- Closes the open end of a small air cylinder in a gripper's wrist, and is the stop for its piston.
- Datum: the top left corner of the body's end face, which is 46 mm wide and 48 mm high.
- Bore: 18 mm, centred 13 mm across and 25 mm down.
- Seal: an O-ring of 1.5 mm cord lies in a recess of 22.5 mm diameter, 1.15 mm deep, round the bore's mouth. It needs a flat, smooth face against it.
- Threads in the body: M4, at 6 and 40 mm across, 6 and 42 mm down.
- Above: a plate is screwed to the body's top face and reaches 13 mm out over the cap.
- In front: when the arm is raised, the 10 mm pin of its lock points at the cap, 33 mm across and 6 mm down. Its tip stays 7 mm from the body's end face.
- Pressure up to 0.8 MPa; the piston lands with about 200 N, 1.5 million times a year.
- It comes off whenever the seals are changed. With the machine off, the valve still shuts compressed air in this cylinder, and in the one that swings the arm.
- 400 a year.

With the seal's recess in the body, the cap can be a flat plate, and the sheet's rolled face is good enough for the O-ring. I cut it by laser from 3 mm 5052-H32; there is nothing left to mill.

The pressure acts on 22.5 mm at most: 0.8 MPa gives 318 N. The bore's centre is only 13 mm from one edge, so I count a strip 26 mm wide on the 36 mm between upper and lower screws. With all the force in the middle, the stress is about 73 MPa. That is far below this alloy's yield, and stiff enough to keep the seal squeezed.

The outline follows the body's face except at the top, and the corners are rounded to 2 mm. A top edge level with the face that takes the plate could stand proud by the 0.25 mm of play in the holes, and hold the body off. So it lies 0.5 mm lower, which leaves 0.25 mm for errors of cutting and drilling. The cap is 47.5 mm high, and its holes match the threads in the body. They match upside down too, and the edge would then be level again, so whoever fits the cap must see that the 0.5 mm step is at the top. Four plain 4.5 mm holes let M4 button-head screws hold it; their heads are 2.2 mm high and clear the lock's pin by 1.8 mm, where a 4 mm socket head would touch it. A mechanic can lift the cap off to reach the piston, but only once the air is out, or the piston may come after it with about 200 N. He first lowers the arm, because the lock's pin would keep the upper right screw from coming out. Then he props the arm, vents the supply, and shifts the valve by hand to both sides until both cylinders are empty.

The part in CadQuery (millimetres):

```python
"""Wrist cap. It lies on the body's end face at y = 0, with -Y outward; the face's top left corner is at x = -26, z = 0."""

import cadquery as cq

CLEAR = {3: 3.4, 4: 4.5, 5: 5.5, 6: 6.6, 8: 9, 10: 11, 12: 13.5, 16: 17.5}
WRIST_X = (-26, 20)
WRIST_H = 48
WRIST_CAP_T = 3
WRIST_CAP_GAP = 0.5  # keeps the top edge off the plate above, whatever the play in the holes
WRIST_CAP_SCREWS = [(x, z) for x in (-20, 14) for z in (-6, -42)]

holes = (
    cq.Workplane("XZ")
    .pushPoints(WRIST_CAP_SCREWS)
    .circle(CLEAR[4] / 2)
    .extrude(WRIST_CAP_T)
)

cap = (
    cq.Workplane("XZ")
    .moveTo(sum(WRIST_X) / 2, -(WRIST_H + WRIST_CAP_GAP) / 2)
    .rect(WRIST_X[1] - WRIST_X[0], WRIST_H - WRIST_CAP_GAP)
    .extrude(WRIST_CAP_T)
    .edges("|Y")
    .fillet(2)
    .cut(holes)
)

result = cap
```
